Inside a speedometer's can, the lens and its gasket need support from below, and the dial needs light at its edge. One ring is to do both. Heights are from the lower case's flange, on which it stands.

- Flange: flat from 46.9 mm radius outward. A gasket begins at 50 mm radius.
- Can: a cone inside, 48.7 mm in radius at 2.4 mm height and 46.6 mm at 38.2 mm.
- Lens gasket: its underside is at 33.0 mm, between radii of 43.3 and 46.6 mm. It presses down with up to 1,000 N for life.
- Dial: 44 mm in radius, at 28.6 to 29.4 mm. Light from two bulbs below must pass its edge and fall on its face.
- Reset knob: a rubber boot of 12 mm diameter enters through the can at 17.5 mm height, its axis 14.3 mm to one side of the gauge's. The ring is lowered over it or it is fitted later.
- Temperature: −10 to 60 °C.

20,000 a year.

Light has to turn a corner here, so the ring itself is the reflector: white ABS, moulded, with no paint.

It is a cone that follows the can, 48.5 mm in radius at the foot and 46.6 mm at the top. The slope also lets it leave the mould. At the dial's height its inside is about 45.4 mm in radius, which leaves a 1.4 mm gap for light round the dial.

The wall is 1.4 mm. At the top it turns inward to 43.5 mm radius as a flange of the same thickness, which backs the lens gasket over nearly its full width.

A notch open at the foot clears the boot. It is 15 mm wide at the top and 18 mm at the foot, and ends 7.5 mm above the knob's axis. The wall that is left carries the gasket's 1,000 N at about 1,000 / (2π × 47.8 × 1.4 − 18 × 1.4) = 2.5 MPa. That is low enough for ABS under lasting load.

CAD program (CadQuery, mm):

```python
"""Spacer ring. Backs the lens and throws the light onto the dial.
The lower case's flange, on which it stands, is at z = 48.8."""

import cadquery as cq

SHEET = 0.8
TOP_Z = 87
CAN_TOP_R = 47.4
CAN_FOOT_R = 49.5
JOINT_Z = 49.6
FLANGE_R = 53.6
LENS_GAP = 1.2
JOINT_GAP = 1.6
CASE_TOP_Z = JOINT_Z - JOINT_GAP / 2
LENS_T = 2
LENS_OPEN_R = 43.3
LENS_Z = TOP_Z - SHEET - LENS_GAP - LENS_T
SPACER_WALL, SPACER_NOTCH = 1.4, 15
CROSS_WHEEL = (0.8, 8, 0.5)
UPRIGHT_WHEEL = (1, 14, 0.3)
DRIVE_WHEEL = (0.8, 20, 0.1)
SPINDLE_WORM, CROSS_WORM, UPRIGHT_WORM = (0.8, 8, 6), (1, 6.6, 9), (0.8, 6.44, 9)  # module, pitch diameter, length
PLAY = 0.2
AXLE_Z = 66.3


def reach(wheel, worm=(0, 0, 0)):
    """From a wheel's axis to its worm's."""
    return wheel[0] * (wheel[1] / 2 + wheel[2]) + worm[1] / 2


CROSS_Y = reach(CROSS_WHEEL, SPINDLE_WORM)
UPRIGHT_Y = CROSS_Y - reach(UPRIGHT_WHEEL, CROSS_WORM)
AXLE_Y = round(reach(DRIVE_WHEEL, UPRIGHT_WORM) - UPRIGHT_Y, 2)  # the reset knob's axis lies at y = -AXLE_Y

SPACER_TOP = (CAN_TOP_R - SHEET, LENS_Z - LENS_GAP)
SPACER_FOOT = (CAN_FOOT_R - SHEET - PLAY, CASE_TOP_Z)

(top_r, top), (foot_r, foot) = SPACER_TOP, SPACER_FOOT
notch_top = AXLE_Z + SPACER_NOTCH / 2

spacer = (
    cq.Workplane("XZ")
    .polyline([
        (foot_r - SPACER_WALL, foot),
        (foot_r, foot),
        (top_r, top),
        (LENS_OPEN_R + PLAY, top),
        (LENS_OPEN_R + PLAY, top - SPACER_WALL),
        (top_r - SPACER_WALL + 0.1, top - SPACER_WALL),
    ])
    .close()
    .revolve(360, (0, 0, 0), (0, 1, 0))
    .edges("%CIRCLE")
    .edges(cq.selectors.RadiusNthSelector(1))  # the inner corner under the lens seat
    .fillet(0.7)
)

# clears the boot
notch = (
    cq.Workplane("YZ", origin=(0, -AXLE_Y, 0))
    .polyline([
        (-SPACER_NOTCH / 2 - 1.5, foot - 1),
        (SPACER_NOTCH / 2 + 1.5, foot - 1),
        (SPACER_NOTCH / 2, notch_top),
        (-SPACER_NOTCH / 2, notch_top),
    ])
    .close()
    .extrude(-FLANGE_R)
    .faces(">Z")
    .edges("|X")
    .fillet(5)
)

result = spacer.cut(notch)
```
